This is the lower half of the body of a 57 g toy quadcopter with four folding arms. Heights are from its underside, and distances from its vertical centre line.

- Four level hinge axes, one square to each diagonal, 25 mm out and 9.3 mm up. On each, an arm's knuckle (8.8 mm wide, 5.8 mm radius) turns on a 1.5 mm steel pin that the body grips.
- Each arm folds up by 90 degrees. Open, it is pressed against the body with 50 N mm.
- A soft pouch cell, 32 x 20 x 8 mm, goes in from below behind a door 48.2 x 22 x 1.1 mm.
- A circuit board, 36 x 31 mm, lies 14.8 mm up, with screws 9.8 mm before and behind the centre.
- Five 1.4 mm screws hold the top cover, which is lifted by up to 75 N.
- A camera 8.5 mm square looks forward, 6.4 mm up, through a round window 9.6 mm across.
- A video board, 18 x 12.5 x 0.8 mm, stands on edge behind the camera, 1.8 mm up, with its back 12.4 mm before the centre.
- It must survive 1 m falls. We need 100,000 a year at toy cost.

Nearly everything fastens to this piece, so I make it one ABS moulding with 1.1 mm walls. The battery bay runs from side to side between the hinges. Its roof carries the board's posts, and its ends stay open for the supply leads. The cell lies between broad flat lands 21.2 mm apart and against a flat end wall, so that no post dents it in a fall.

Each knuckle sits in a notch about 9.25 mm wide at the pin, which leaves 0.2 mm a side. The cheeks are about 1.5 and 1.7 mm thick there, with 1.48 mm seats that grip the 1.5 mm pin. The notch's edge in the belly is the open arm's stop.

The notches open upward, so they need no slides. The pin holes need four, one for each hinge. The lens seat faces none of them. I drill it, countersunk from 9.6 to 8.5 mm, which saves a fifth slide.

CAD program (build123d, mm):

```python
"""Lower body. Lies as in its mould, with the hinge pins along x and y. The underside is at z = 12.2.
Before the last step turns it by 45 degrees, the camera looks along -y and the left side is +x."""

import functools
import math
from build123d import *

HINGE_X, HINGE_Z = 25, 21.5
CORNERS = {"front left": -45, "rear left": 45, "rear right": 135, "front right": -135}
CLOCKWISE = ("front left", "rear right")
WALL = 1.1
DRAFT = 1
RIB_DRAFT = 0.6
SHUT_OFF = 3  # lean of the inner edges along which the two halves of a mould shut on each other
BALL_R, BALL_X = 48.5, 59
BALL = Vector(BALL_X, 0, BALL_R)
KNUCKLE_R = 5.8
BOSS_D = 3.2
PIN_SEAT_D = 1.48
FRONT, SIDE, SIDE_END, CORNER = 24.3, 26, 25.5, 28.2  # from the centre line
MOULD_TURN = 45
SEAM_Z, CREST_Z, CREST_R, CORNER_BLEND = 27, 28.2, 90, 1.5
BELLY_Z, BOWL_R, BOWL_Z = 12.2, 62, 71.7
NOTCH_W, NOTCH_BACK, NOTCH_FLOOR = 9.1, 18.5, 16.6
CHEEK_BACK, CHEEK_OUT = 21.3, 6.3
PIN_WAY_D, PIN_HEAD_Y = 2.8, 0.2 - CHEEK_OUT
LENS_Z, LENS_D, LENS_HOLE, BULGE_D = 18.6, 9.6, 8.5, 12
LENS_Y, LENS_SEAT, LENS_SINK = 0.05 - FRONT, 1.8, (LENS_D - LENS_HOLE) / 2  # a drilled seat in place of a fifth slide
BAY_L, BAY_W, BAY_TOP, LIP_TOP = 45.6, 22.4, 21.9, 14.4
ROOF_L, ROOF_T = 34.6, 1.1
SLOTS, SLOT_PITCH, SLOT_W, SLOT_L = 5, 5.75, 2.2, 12
DOOR_L, DOOR_T, DOOR_PLAY = 48.6, 1.1, 0.2
GATE_POCKET_W, GATE_POCKET_DEPTH, SHELL_GATE_Y = 3, 0.4, 2.6  # room for the stubs of the gates on the door's end and the top shell's right-hand ledge
TAB_X = 6.5
TAB_W = 4
LATCH_W = 7
LATCH_NOTCH_Y = 14.8
DISH_D, DISH_Y, DISH_DEPTH = 8, 13.1, 1.3
CATCH_Z = BELLY_Z + DISH_DEPTH + WALL
ROOF_Z = BAY_TOP + ROOF_T
FENCE_X, FENCE_Y = (16.4, 18.4), (1.5, 2.65)  # along and across a diagonal: it parts the motor leads from a rib under the top cover
SCREW_L = 4
SHELL_SCREW_L = 5
PILOT_D = 1.1
SHELL_SCREWS = [(-8.3, -20.3), (8.3, -20.3), (23, 0), (0, 21), (-23, 0)]
POST_TOP = 26.1
BOARD_T = 0.8
BOARD_Z = 27
BOARD_SCREWS, BOARD_PEG, BOARD_PEG_D = [(0, -9.8), (0, 9.8)], (-14.5, 0), 1.2
BOARD_TOP = BOARD_Z + BOARD_T
CAMERA_W = 8.5
CAMERA_BACK = -15.3
CAMERA_BASE = 3
VIDEO_L = 18
VIDEO_T = 0.8
VIDEO_Z = 14
VIDEO_BACK = -12.4
SLOT_PLAY = 0.15
CELL_X = 4.1
CELL_ROOM_L, CELL_ROOM_W, CELL_WALL_W = 33.6, 21.2, 14  # between flat walls and lands, for a cell of up to 33 x 20.5
CELL_LANDS = [(-3.5, 3.5, -1), (9.5, 14.5, -1), (-11, -4.5, 1), (6, 14, 1)]  # from x, to x, side
MIN_Z = (Align.CENTER, Align.CENTER, Align.MIN)
MAX_Z = (Align.CENTER, Align.CENTER, Align.MAX)
DIAGONALS = [Rot(0, 0, angle) for angle in CORNERS.values()]


def tan(degrees):
    return math.tan(math.radians(degrees))


def ball(radius, centre=BALL):
    with BuildPart() as part:
        with Locations(Location(centre, (0, 0, 0))):
            Sphere(radius, rotation=(90, 0, -90))
    return part.part


def drafted_box(x0, x1, y0, y1, z0, z1, draft=RIB_DRAFT):
    """A block that has these sizes at z0 and narrows toward z1; it widens if the draft is negative."""
    lean = 2 * abs(z1 - z0) * tan(draft)
    with BuildPart() as part:
        for z, less in ((z0, 0), (z1, lean)):
            with BuildSketch(Plane.XY.offset(z)):
                with Locations(((x0 + x1) / 2, (y0 + y1) / 2)):
                    Rectangle(abs(x1 - x0) - less, abs(y1 - y0) - less)
        loft(ruled=True)
    return part.part


def post(x, y, d, z0, z1, draft=RIB_DRAFT):
    """A round post that is d across at its top and wider at its foot."""
    with BuildPart() as part:
        with Locations((x, y, z0)):
            Cone(d / 2 + (z1 - z0) * tan(draft), d / 2, z1 - z0, align=MIN_Z)
    return part.part


def pilot(x, y, mouth, depth, d=PILOT_D):
    """A cored hole with a lead-in and draft, d across at half its depth; it goes down from its mouth, or up if the depth is negative."""
    way, lean = math.copysign(1, depth), abs(depth) / 2 * tan(RIB_DRAFT)
    with BuildPart() as part:
        with BuildSketch(Plane.XZ):
            with BuildLine():
                Polyline((0, way * 2), (d / 2 + 0.2, way * 2), (d / 2 + 0.2, 0), (d / 2 + lean, -way * 0.3), (d / 2 - lean, -depth), (0, -depth), close=True)
            make_face()
        revolve(axis=Axis.Z)
    return Pos(x, y, mouth) * part.part


def body_plan(inset, z):
    """Flat front and rear, bowed sides, and cut corners that are blended on the outside."""
    cut = (CORNER - inset) * math.sqrt(2)
    front, end = FRONT - inset, SIDE_END - inset
    with BuildSketch(Plane.XY.offset(z)) as plan:
        with BuildLine():
            ThreePointArc((end, end - cut), (SIDE - inset, 0), (end, cut - end))
            Polyline((end, cut - end), (cut - front, front), (front - cut, front), (-end, cut - end))
            ThreePointArc((-end, cut - end), (inset - SIDE, 0), (-end, end - cut))
            Polyline((-end, end - cut), (front - cut, -front), (cut - front, -front), (end, end - cut))
        make_face()
        if not inset:
            fillet(plan.vertices(), CORNER_BLEND)
    return plan.sketch


def tub(inset, bottom):
    with BuildPart() as part:
        add(body_plan(inset, CREST_Z + inset).face())
        extrude(amount=CREST_Z + inset - bottom, dir=(0, 0, -1), taper=DRAFT)
    return part.part


@functools.cache
def body_skin():
    """The outside: a shallow bowl, the battery box across it, and a bulge under the lens."""
    with BuildPart() as part:
        add(ball(BOWL_R, Vector(0, 0, BOWL_Z)))
        with BuildSketch(Plane.YZ):
            with BuildLine():
                edge = BAY_W / 2 + 1.2
                Polyline((edge + 3, BELLY_Z + 6), (edge + 3, SEAM_Z), (-edge - 3, SEAM_Z), (-edge - 3, BELLY_Z + 6))
                ThreePointArc((edge + 3, BELLY_Z + 6), (edge + 0.95, BELLY_Z + 3.3), (edge, BELLY_Z))
                ThreePointArc((-edge - 3, BELLY_Z + 6), (-edge - 0.95, BELLY_Z + 3.3), (-edge, BELLY_Z))
                Polyline((edge, BELLY_Z), (edge, BELLY_Z - 1), (-edge, BELLY_Z - 1), (-edge, BELLY_Z))
            make_face()
        extrude(amount=SIDE + 1, both=True)
        with Locations(Location((0, -FRONT - 1, LENS_Z), (-90, 0, 0))):
            Cylinder(BULGE_D / 2, 10, align=MIN_Z)
        add(tub(0, BELLY_Z), mode=Mode.INTERSECT)
    return part.part


@functools.cache
def roof_block():
    """The outline of the bay's roof, from the belly up. Its ends and cut corners lean, since the mould shuts on them."""
    with BuildPart() as part:
        with BuildSketch(Plane.XY.offset(BELLY_Z)):
            lean = (ROOF_Z - BELLY_Z) * tan(SHUT_OFF)
            Rectangle(ROOF_L + 2 * lean, 2 * FRONT)
            Rectangle(2 * (NOTCH_BACK + lean), 2 * (NOTCH_BACK + lean), rotation=45, mode=Mode.INTERSECT)
        extrude(amount=CREST_Z + 2 - BELLY_Z, taper=SHUT_OFF)
    return part.part


def bay_windows():
    """Cored from above through the bay's walls, with leaning edges: two gaps in which the door's tabs lie on the floor, and one for its latch."""
    tab, latch, wall, top = TAB_W / 2 + DOOR_PLAY, LATCH_W / 2 + DOOR_PLAY, BAY_W / 2 - 0.1, ROOF_Z + 1
    gaps = [drafted_box(x - tab, x + tab, -BAY_W / 2 - WALL - 0.2, -wall, BELLY_Z + WALL, top, -SHUT_OFF) for x in (-TAB_X, TAB_X)]
    return [*gaps, drafted_box(-latch, latch, wall, LATCH_NOTCH_Y, BELLY_Z + DISH_DEPTH, top, -SHUT_OFF)]


@functools.cache
def bay_hollow():
    """What is cored from below: the battery bay, the door's seat, and the notch and dish of the latch."""
    with BuildPart() as part:
        add(drafted_box(-SIDE, SIDE, -BAY_W / 2, BAY_W / 2, LIP_TOP, BAY_TOP))
        add(roof_block(), mode=Mode.INTERSECT)
        with Locations((0, 0, BELLY_Z - 1)):
            Box(BAY_L, BAY_W, LIP_TOP - BELLY_Z + 1, align=MIN_Z)
            Box(DOOR_L, BAY_W, DOOR_T + 1, align=MIN_Z)
        with Locations((0, DISH_Y, BELLY_Z - 1)):
            Cylinder(DISH_D / 2, DISH_DEPTH + 1, align=MIN_Z)
        with Locations((0, LATCH_NOTCH_Y, BELLY_Z - 1)):
            Box(LATCH_W + 2 * DOOR_PLAY, LATCH_NOTCH_Y, DISH_DEPTH + 1, align=(Align.CENTER, Align.MAX, Align.MIN))
        for x0, x1, side in CELL_LANDS:  # broad lands along the cell's sides
            add(drafted_box(x0, x1, side * CELL_ROOM_W / 2, side * (BAY_W / 2 + 1), BAY_TOP + 0.5, LIP_TOP), mode=Mode.SUBTRACT)
        with Locations(*[(x, y, BELLY_Z + DOOR_T) for x, y in SHELL_SCREWS if y == 0]):  # feet of the side screws' posts
            Box(BOSS_D + 0.6, BOSS_D + 0.6, 2, align=MIN_Z, mode=Mode.SUBTRACT)
    return part.part


def pin_way(reach=14):
    """The way of a hinge pin: in through one wall, its seats in the two cheeks, and out through the next wall for a drift."""
    seat, head = PIN_SEAT_D / 2, PIN_WAY_D / 2
    with BuildPart() as part:
        with BuildSketch(Plane.XY.offset(HINGE_Z)):
            with Locations((HINGE_X, 0)):
                Polygon((0, 12.5), (0, -reach), (head + 0.08, -reach), (head + 0.08, -13), (head, PIN_HEAD_Y), (seat + 0.2, PIN_HEAD_Y), (seat, PIN_HEAD_Y + 0.3), (seat, 12.5), align=None)
        revolve(axis=Axis((HINGE_X, 0, HINGE_Z), (0, 1, 0)))
    return part.part


def lens_way():
    """The countersunk seat of the lens window."""
    with BuildPart() as part:
        with Locations(Location((0, LENS_Y, LENS_Z), (90, 0, 0))):
            Cylinder(LENS_D / 2, 2, align=MIN_Z)
            Cone(LENS_HOLE / 2, LENS_D / 2, LENS_SINK, align=MAX_Z)
            Cylinder(LENS_HOLE / 2, LENS_SEAT + 0.2, align=MAX_Z)
    return part.part


def body_fittings():
    """What stands in the tub: the battery box, the hinge cheeks, and the slots of the camera and the video board."""
    low, box = BELLY_Z - 0.5, BAY_W / 2 + WALL
    lens_side, board_face = CAMERA_BACK - CAMERA_BASE - SLOT_PLAY, VIDEO_BACK - VIDEO_T - SLOT_PLAY
    camera, video = CAMERA_W / 2 + SLOT_PLAY, VIDEO_L / 2 + SLOT_PLAY
    blocks = [
        drafted_box(-ROOF_L / 2 - 0.2, ROOF_L / 2 + 0.2, -box, box, low, ROOF_Z),
        drafted_box(-SIDE, SIDE, -box, box, low, NOTCH_FLOOR + 1.5),
        drafted_box(-DISH_D / 2 - 1, DISH_D / 2 + 1, BAY_W / 2, DISH_Y + DISH_D / 2 + WALL, low, CATCH_Z),
        drafted_box(-BULGE_D / 2 + 0.4, BULGE_D / 2 - 0.4, -FRONT - 1, LENS_Y + LENS_SEAT, low, LENS_Z + BULGE_D / 2),  # thickens the lens seat
        drafted_box(-CAMERA_W / 2 - 0.5, CAMERA_W / 2 + 0.5, CAMERA_BACK - 2, CAMERA_BACK - 1, low, LENS_Z - CAMERA_W / 2),
    ]
    blocks += [turn * drafted_box(CHEEK_BACK, CORNER + 1, -CHEEK_OUT - 0.1, CHEEK_OUT + 0.1, low, SEAM_Z) for turn in DIAGONALS]
    for side in (1, -1):
        blocks += [
            drafted_box(side * camera, side * (camera + WALL), lens_side - WALL, CAMERA_BACK + 0.4, low, LENS_Z + 3),
            drafted_box(side * (CAMERA_W / 2 - 0.7), side * (CAMERA_W / 2 + 0.8), lens_side - WALL, lens_side, low, LENS_Z + 3),
            drafted_box(side * video, side * (video + WALL), board_face - WALL, -box + 0.5, low, BAY_TOP),
            drafted_box(side * (VIDEO_L / 2 - 0.8), side * (VIDEO_L / 2 + 0.8), board_face - WALL, board_face, low, BAY_TOP),
            drafted_box(side * (VIDEO_L / 2 - 0.7), side * (VIDEO_L / 2 + 0.7), board_face - 0.5, -box + 0.5, low, VIDEO_Z),
        ]
    return blocks


def shell_posts():
    """The posts of the five shell screws, each tied to its wall or cheek."""
    foot, tie = BELLY_Z, POST_TOP - 0.5
    x, y = SHELL_SCREWS[1]
    posts = [post(*place, BOSS_D, foot, POST_TOP) for place in SHELL_SCREWS] + [drafted_box(-1.3, 1.3, SHELL_SCREWS[3][1], FRONT + 1, foot, tie)]
    for side in (1, -1):
        posts += [drafted_box(side * x, side * (x + 3.6), y - 1, y + 0.8, foot, tie), drafted_box(side * SHELL_SCREWS[2][0], side * (SIDE + 1), -1.5, 1.5, foot, tie)]
    return posts


def cell_end_wall():
    """A flat wall before the side post, tied to the side of the tub, takes the cell's end in a crash."""
    face, half = CELL_X + CELL_ROOM_L / 2, CELL_WALL_W / 2
    ties = [drafted_box(face + 0.5, SIDE + 1, side * (half - 1.3), side * (half - 0.3), LIP_TOP, BAY_TOP - 0.5) for side in (1, -1)]
    return [drafted_box(face, face + WALL + 0.1, -half, half, LIP_TOP, BAY_TOP), *ties]


def lead_side(name):
    """The side of that arm, 1 or -1 along its own y, that lies toward the battery bay. Both motor leads pass there."""
    return 1 if name in CLOCKWISE else -1


@functools.cache
def moulded_lower_body():
    fittings, posts = body_fittings(), shell_posts() + cell_end_wall()
    with BuildPart() as open_ends:  # the bay's roof is open at both ends
        add(drafted_box(-SIDE - 2, SIDE + 2, -BAY_W / 2, BAY_W / 2, LIP_TOP, CREST_Z + 1, -RIB_DRAFT))
        add(roof_block(), mode=Mode.SUBTRACT)
    with BuildPart() as room:
        add(ball(BOWL_R - WALL, Vector(0, 0, BOWL_Z)))
        with BuildSketch(Plane.XZ.offset(-CAMERA_BACK)):
            with Locations((0, LENS_Z)):
                Circle(BULGE_D / 2 - WALL)
        extrude(amount=10)
        split(bisect_by=Plane.XY.offset(BELLY_Z + WALL), keep=Keep.TOP)
        for fitting in fittings:
            add(fitting, mode=Mode.SUBTRACT)
        add(open_ends.part)
        add(tub(WALL, BELLY_Z), mode=Mode.INTERSECT)
        for fitting in posts:
            add(fitting, mode=Mode.SUBTRACT)
    with BuildPart() as crest:  # the top of each wall is a low arch
        with Locations((0, 0, SEAM_Z)):
            Box(3 * SIDE, 3 * SIDE, 5, align=MIN_Z)
        with Locations((0, 0, CREST_Z - CREST_R - 0.01)):
            Cylinder(CREST_R, 4 * SIDE, rotation=(90, 0, 0), mode=Mode.SUBTRACT)
            Cylinder(CREST_R, 4 * SIDE, rotation=(0, 90, 0), mode=Mode.SUBTRACT)
    with BuildPart() as notch:  # room for a knuckle; its back edge is the stop of the open arm
        add(ball(BALL_R))
        with Locations((0, 0, NOTCH_FLOOR)):
            Box(4 * SIDE, 4 * SIDE, 20, align=MIN_Z)
        with Locations(Location((HINGE_X, 0, HINGE_Z), (90, 0, 0))):
            Cylinder(KNUCKLE_R + 0.25, 2 * NOTCH_W)
        add(drafted_box(NOTCH_BACK, CORNER + 2, -NOTCH_W / 2, NOTCH_W / 2, BELLY_Z + 2, CREST_Z + 1, -RIB_DRAFT), mode=Mode.INTERSECT)
        add(DIAGONALS[0].inverse() * roof_block(), mode=Mode.SUBTRACT)
    with BuildPart() as body:
        add(body_skin())
        add(room.part, mode=Mode.SUBTRACT)
        add([crest.part, bay_hollow()], mode=Mode.SUBTRACT)
        with Locations(*DIAGONALS):
            add(notch.part, mode=Mode.SUBTRACT)
        with Locations(*DIAGONALS):
            add(pin_way(), mode=Mode.SUBTRACT)
        with BuildSketch(Plane.XY.offset(BAY_TOP - 1)):
            with GridLocations(SLOT_PITCH, 0, SLOTS, 1):
                Rectangle(SLOT_W, SLOT_L)
        extrude(amount=ROOF_T + 2, mode=Mode.SUBTRACT)
        add(bay_windows(), mode=Mode.SUBTRACT)
        for x, y, z, depth in ((DOOR_L / 2, 0, BELLY_Z, DOOR_T), (WALL - SIDE, SHELL_GATE_Y, SEAM_Z - 0.2, 2)):  # pockets for the gates' stubs
            with BuildSketch(Plane.XY.offset(z)):
                with Locations((x, y)):
                    RectangleRounded(2 * GATE_POCKET_DEPTH, GATE_POCKET_W, 0.3)
            extrude(amount=depth, mode=Mode.SUBTRACT)
        for x, y in BOARD_SCREWS:
            add(post(x, y, BOSS_D, ROOF_Z - 0.5, BOARD_Z))
            add(pilot(x, y, BOARD_Z, SCREW_L), mode=Mode.SUBTRACT)
        for name, turn in zip(CORNERS, DIAGONALS):  # the fences carry the board's corners, which close the leads' way from above
            add(turn * drafted_box(*FENCE_X, *(lead_side(name) * y for y in FENCE_Y), ROOF_Z - 0.5, BOARD_Z))
        add(post(*BOARD_PEG, 2.4, ROOF_Z - 0.5, BOARD_Z))
        with Locations((*BOARD_PEG, BOARD_Z)):
            Cylinder(BOARD_PEG_D / 2, BOARD_T, align=MIN_Z)
        with Locations((*BOARD_PEG, BOARD_TOP)):
            Cone(BOARD_PEG_D / 2, BOARD_PEG_D / 2 - 0.25, 0.35, align=MIN_Z)
        for x, y in SHELL_SCREWS:
            add(pilot(x, y, POST_TOP, SHELL_SCREW_L - 0.5), mode=Mode.SUBTRACT)
    return body.part


with BuildPart() as body:
    with Locations(Rot(0, 0, MOULD_TURN)):
        add(moulded_lower_body())
        add(lens_way(), mode=Mode.SUBTRACT)

result = body.part
```
